- Outer half of a prosthetic index or little finger. Origin on its joint's axis; y to the back, z to the tip.
- First segment: a fork with a 9.6 mm slot; cheeks 15 mm wide over all, rounded at 7 mm about the joint. Joint pin 3 mm; motion 0 to 86°.
- A steel link, 1.5 mm thick, comes up the middle. Its pin, 2 × 8 mm, lies at y, z = 3.0, -4.3. It pushes with up to 140 N.
- Rubber fingertip cap: its axis starts at y, z = -4.4, 17.5 and leans 36° to the palm. The hollow is oval, 9.4 × 8.3 mm at 7.8 along that axis, and ends at 16.6. The rim crosses the axis at 9.5, slanted by 45°.
- 20 N on the cap, from the palm's side.
- 240 a year.

The curved outside and the small number call for printing. Resin gives a smooth skin, and the two pin bores are reamed in line afterwards.

A tongue 9 mm wide turns in the fork with 0.3 mm a side. The body's shoulder starts 7.3 mm above the joint, so the fork's 7 mm ends pass under it.

A 2.6 mm slot in the tongue takes the link and leaves two cheeks of 3.2 mm. The link's pin bears on 8 - 2.6 = 5.4 mm of resin, so 140 N make 140 / (5.4 × 2) = 13 MPa. Both pins are bonded in the tongue; bores 0.03 mm over size let them slide in without splitting the resin.

The body leans forward by 16° and its tip by 20° more, which brings the cap to its 36°. It ends in a slanted face that meets the cap's rim and a tapered stub that fills the hollow. The rubber is bonded on both.

The model, in CadQuery:

```python
"""Short outer segment."""

import math
import cadquery as cq

GAP = 0.3  # between printed pieces that move
RUN = 0.03  # play of a dowel in a reamed bore, where it turns or is bonded


def polar(r, angle):
    return r * math.cos(math.radians(angle)), r * math.sin(math.radians(angle))


def turned(point, angle):
    (c, s), (a, b) = polar(1, angle), point
    return a * c - b * s, a * s + b * c


def plus(a, b):
    return tuple(p + q for p, q in zip(a, b))


FINGER_W = 15
FORK_R = 7
FORK_W = 9.6
COUPLER_PIN = 2
MIDDLE_PIN = 3  # one dowel through fork and tongue, across the tongue's slot
COUPLER_ARM = (5.2, -55)
TONGUE_SLOT, TONGUE_SLOT_TOP, SHOULDER_Z = 2.6, 4, FORK_R + GAP
TONGUE_R = 6.2
TONGUE_W = FORK_W - 2 * GAP
OUTER_BORES = ((0, 0), MIDDLE_PIN + RUN), (polar(*COUPLER_ARM), COUPLER_PIN + RUN)
OUTER_ROWS = {"long": [(-0.5, 5, 6, 7.5, 7.2, 7.2, 2.6, 2.6), (-2.4, 14, 16, 7.5, 7.1, 7, 2.4, 2.4)], "short": [(-0.5, 5, 6, 7.5, 7.2, 7.2, 2.6, 2.6), (-1.7, 11, 16, 7.5, 7.1, 7, 2.4, 2.4)]}
TIP_AT = {"long": (-6, 23.5), "short": (-4.4, 17.5)}
TIP_TILT = 36  # the fingertip's fixed bend is 20 on the segment's 16
TIP_ROWS = [(0, 2, 0, 7.2, 6.7, 6.5, 2.3, 2.3), (0, 9, 0, 6.8, 6.1, 5.8, 2.3, 2.3), (0, 14, 0, 6.1, 5.2, 4.8, 2.3, 2.3), (0, 17, 0, 4.9, 4, 3.6, 2.3, 2.3), (0, 18.6, 0, 2.9, 2.3, 2.1, 2.1, 2.1), (0, 19.2, 0, 0.9, 0.7, 0.7, 2, 2)]
PAD = (9.5, 18.2, (13.5, 15.5))
PAD_SLANT = 45
PAD_CORE = (0.68, 0.86)


def belt(*circles):
    """The outline of a belt laid anticlockwise round circles (a, b, r)."""
    corners = []
    for (a0, b0, r0), (a1, b1, r1) in zip(circles, circles[1:] + circles[:1]):
        normal = math.degrees(math.atan2(b1 - b0, a1 - a0) - math.acos((r0 - r1) / math.hypot(a1 - a0, b1 - b0)))
        corners += [plus((a0, b0), polar(r0, normal)), plus((a1, b1), polar(r1, normal))]
    sketch = cq.Sketch().polygon([*corners, corners[0]])
    for a, b, r in circles:
        sketch = sketch.reset().push([(a, b)]).circle(r)
    return sketch.reset().clean()


def side(half):
    """The plane of a side view (y, z), at x = -half."""
    return cq.Workplane("YZ").workplane(offset=-half)


def across(corners, half):
    """A polygon in side view (y, z) drawn out from -half to half."""
    return side(half).polyline(corners).close().extrude(2 * half)


def section(y, z, tilt, half, front, back, *fullness):
    """One rounded section of a limb; fullness 2 is an ellipse, 6 nearly square."""
    place, edges, steps = cq.Location((0, y, z), (1, 0, 0), tilt), [], 16
    for reach, power in zip((-front, back), fullness):
        fine = [cq.Vector(half * math.copysign(abs(c) ** (2 / power), c), reach * (abs(s) ** (2 / power) if 0 < k < 360 else 0)) for k in range(361) for c, s in [polar(1, k / 2)]]
        run = [0]
        for a, b in zip(fine, fine[1:]):
            run.append(run[-1] + (b - a).Length)
        points = [fine[0]]
        for k in range(1, steps):
            s = run[-1] * k / steps
            i = sum(r <= s for r in run) - 1
            points.append(fine[i] + (fine[i + 1] - fine[i]) * ((s - run[i]) / (run[i + 1] - run[i])))
        points.append(fine[-1])
        ways = [cq.Vector(0, math.copysign(run[-1] / steps, way * reach)) for way in (1, -1)]
        edges.append(cq.Edge.makeSpline(points, tangents=ways, parameters=list(range(steps + 1)), scale=False))
    return cq.Wire.assembleEdges(edges).moved(place)


def skin(rows, count=22):
    """A smooth solid through rows, laid at even steps on curves that don't overshoot them."""
    steps = [math.hypot(math.dist(a[:2], b[:2]), max(abs(v - u) for u, v in zip(a[3:6], b[3:6]))) for a, b in zip(rows, rows[1:])]
    rates = [[(v - u) / h for u, v in zip(a, b)] for a, b, h in zip(rows, rows[1:], steps)]
    slopes = [rates[0], *([2 * p * q / (p + q) if p * q > 0 else 0 for p, q in zip(a, b)] for a, b in zip(rates, rates[1:])), rates[-1]]
    wires = []
    for i in range(count):
        s, k = i * sum(steps) / (count - 1), 0
        while k < len(steps) - 1 and s > steps[k]:
            s, k = s - steps[k], k + 1
        t, h = s / steps[k], steps[k]
        wires.append(section(*[(1 + 2 * t) * (1 - t) ** 2 * a + t * (1 - t) ** 2 * h * p + t * t * (3 - 2 * t) * b + t * t * (t - 1) * h * q for a, b, p, q in zip(rows[k], rows[k + 1], slopes[k], slopes[k + 1])]))
    return cq.Solid.makeLoft(wires)


def bent(rows, at, tilt):
    return [(*plus(at, turned(row[:2], tilt)), row[2] + tilt, *row[3:]) for row in rows]


def over_rim(size):
    """The end of a tip beyond its pad's slanted rim."""
    rim = [plus((0, size[0]), polar(r, PAD_SLANT)) for r in (-15, 15)]
    return across([*rim, (rim[1][0], 30), (rim[0][0], 30)], 20).val()


def pad_core(rows):
    """The stub of the tip that the pad is drawn over."""
    wide, long = PAD_CORE
    return skin([(0, long * row[1], 0, *(wide * v for v in row[3:6]), *row[6:]) for row in rows], 10)


def tip_place(kind):
    return cq.Location((0, *TIP_AT[kind]), (1, 0, 0), TIP_TILT)


kind = "short"

eye, half = polar(*COUPLER_ARM), TONGUE_W / 2
tongue = side(half).placeSketch(belt((-1, SHOULDER_Z + 1, 4.8), (0, 0, TONGUE_R), (*eye, 2.6))).extrude(TONGUE_W)
slot = across([(-9, -9), (9, -9), (9, TONGUE_SLOT_TOP + 2), (3, TONGUE_SLOT_TOP + 2), (0, TONGUE_SLOT_TOP), (-9, TONGUE_SLOT_TOP)], TONGUE_SLOT / 2)

outer = (
    cq.Workplane(obj=skin(OUTER_ROWS[kind] + bent(TIP_ROWS, TIP_AT[kind], TIP_TILT)))
    .cut(across([(-12, -5), (12, -5), (12, SHOULDER_Z), (-12, SHOULDER_Z)], 12))
    .union(tongue)
    .cut(slot)
)
for at, d in OUTER_BORES:
    outer = outer.cut(side(FINGER_W).center(*at).circle(d / 2).extrude(2 * FINGER_W))
outer = outer.cut(cq.Workplane(obj=over_rim(PAD).moved(tip_place(kind))))
outer = outer.union(cq.Workplane(obj=pad_core(TIP_ROWS).moved(tip_place(kind))))

result = outer
```
